The robot's arm stands on this piece, which also closes the cabinet. Origin: the arm's axis, x forward.

- Arm foot: four M8 bolts on a 170 mm circle at 45°, going on into posts below; two 8 mm dowels at x = ±85, standing 7 mm proud; an O-ring of 130 mm bore. The arm's harness comes down on the axis.
- Four more posts with M8 threads at x = -105 and 95, y = ±295.
- Wall: outline from x = -218 to 172, 750 mm wide, corners of 30 mm. Seven corner blocks take M5 screws at (-108, ±361), (110, ±361), (158, ±290) and (158, 0).
- Cables: 25 mm grommet at (-152, 80), 20 mm at (-177, -15). A bracket needs M5 threads at (-172, 150) and (-132, 150).

The arm tilts and twists with up to 330 N m. Drips from above. 20 a year.

Each foot bolt lands on a post, so the lid is clamped rather than bent there, and a plain plate will do. It is laser-cut from 12 mm 5052 aluminium to the wall's outline.

The thickness serves the dowels. A 16 mm dowel standing 7 mm proud has 9 mm in the lid. Twisting puts 330 / 0.17 = 1.9 kN on each, or 27 MPa on the hole's side. Those two holes are reamed 0.02 mm under size, so the dowels stay in. The bracket's M5 threads also get full depth.

A 60 mm hole on the axis passes the harness and its plugs, and leaves a broad flat ring for the O-ring. That ring lies inside the foot's bolts, so it guards this hole alone: drips can still creep under the foot and down the four 9 mm bolt holes, or past the heads of the other screws, into the cabinet. So once the foot's bolts are tight, a bead of sealant closes its rim, and another runs round each bolt's head, where nothing soft comes under the clamped faces. The eleven countersunk screws are bedded in sealant. The bracket's two M5 threads go right through the plate, so their screws are set with threadlocker, which seals them too. Whoever lifts the foot or takes out a screw must renew its seal. The screws into the outer posts and corner blocks are countersunk, so the top stays flat and easy to wipe. The top edge is broken for hands, and the plate is powder-coated.

The model, in CadQuery:

```python
"""Cabinet lid. z = 0 is the ground, 690 below the lid's top."""

import cadquery as cq

LID_TOP = 690
FOOT_CIRCLE = 170
DOWEL_FIT = 0.02  # a dowel's hole is reamed so much under size where it stays
CONDUIT_BORE = 25
HOLDER_FOOT = 46
LID_CLAMP = (-152, 80, 707)
PENDANT_OUTLET = (-177, -15)
CABINET_X = (-218, 172)
CABINET_WIDTH = 750
CABINET_CORNER = 30
CABINET_SHEET = 1.5
LID = 12
CABINET_MID, CABINET_LENGTH = sum(CABINET_X) / 2, CABINET_X[1] - CABINET_X[0]
CORNER_POSTS = [(x, y) for x in (-105, 95) for y in (-295, 295)]
CLEAT = 25
FRONT_CLEAT = 110
LID_CLEATS = [((x, s * CABINET_WIDTH / 2), (0, -s)) for x in (-108, FRONT_CLEAT) for s in (-1, 1)]
LID_CLEATS += [((CABINET_X[1], y), (-1, 0)) for y in (-290, 0, 290)]  # along the front edge
CLEAR = {5: 5.5, 8: 9}
SUNK = 2.24

LID_BRACKET_Y = LID_CLAMP[1] + HOLDER_FOOT
LID_BRACKET_SCREWS = [(LID_CLAMP[0] + s * 20, LID_BRACKET_Y + 24) for s in (-1, 1)]
CLEAT_INSET = CABINET_SHEET + CLEAT / 2
LID_CLEAT_SCREWS = [(x + u * CLEAT_INSET, y + v * CLEAT_INSET) for (x, y), (u, v) in LID_CLEATS]

lid = (
    cq.Workplane("XY", origin=(CABINET_MID, 0, LID_TOP - LID))
    .rect(CABINET_LENGTH, CABINET_WIDTH)
    .extrude(LID)
    .edges("|Z")
    .fillet(CABINET_CORNER)
)

# Sealant closes the foot's rim and the heads over all clearance holes, and threadlocker the bracket's threads; both are left out
result = (
    lid.faces(">Z")
    .workplane(origin=(0, 0, LID_TOP))
    .pushPoints([(0, 0)])
    .hole(60)
    .pushPoints([LID_CLAMP[:2]])
    .hole(CONDUIT_BORE)
    .pushPoints([PENDANT_OUTLET])
    .hole(20)
    .pushPoints(CORNER_POSTS)
    .cskHole(CLEAR[8], SUNK * 8, 90)
    .polarArray(FOOT_CIRCLE / 2, 45, 360, 4)
    .hole(CLEAR[8])
    .polarArray(FOOT_CIRCLE / 2, 0, 360, 2)
    .hole(8 - DOWEL_FIT)
    .pushPoints(LID_BRACKET_SCREWS)
    .hole(5)
    .pushPoints(LID_CLEAT_SCREWS)
    .cskHole(CLEAR[5], SUNK * 5, 90)
)
```
